A sensor under the side cap of a prosthetic knee is wired to a board inside the knee's cast aluminium frame. The lead, four AWG32 wires in a sleeve, goes through an 8.5 mm drilled hole in the frame's wall, which is about 5 mm thick there. Protect the lead from the hole's edges.

Your part goes in from outside, is glued, and must not fall through. The lead is then fixed in it with adhesive, so leave as wide a way as you can. On the outer face there is room for 10 mm diameter and 1 mm height under the cap. Inside, 2 mm beyond the wall is free. The lead doesn't move in use, and the load is next to nothing. Quantity: 1,500 a year.

Turned PVC is soft enough not to cut a sleeve, and a part this small needs no mould at this quantity.

The body is 8.44 mm across, which slides into the 8.5 mm hole with a film of glue. A 6.5 mm bore leaves a wall of about 1 mm, still stiff enough to turn, and gives the adhesive room round the lead. The body is 5.5 mm long, so it stands a little beyond the wall and covers the hole's inner edge.

A flange 10 mm across and 0.8 mm thick stops it on the outer face. The inner mouth of the bore has a 0.5 mm chamfer, because the lead bends away there.

The model, in CadQuery:

```python
"""Lead bush. It lines the way of the angle sensor's lead through the frame."""

import cadquery as cq

LEAD = 0.5
ANGLE_WAY_D = 8.5
LEAD_BUSH_BORE, LEAD_BUSH_LENGTH, LEAD_BUSH_FLANGE = 6.5, 5.5, (10, 0.8)

r, bore, (flange, thick), end = ANGLE_WAY_D / 2 - 0.03, LEAD_BUSH_BORE / 2, LEAD_BUSH_FLANGE, -LEAD_BUSH_LENGTH
bush = (
    cq.Workplane("XZ")
    .polyline([
        (bore + LEAD, end), (r, end), (r, 0), (flange / 2, 0),
        (flange / 2, thick), (bore, thick), (bore, end + LEAD),
    ])
    .close()
    .revolve(360, (0, 0, 0), (0, 1, 0))
)

result = bush
```
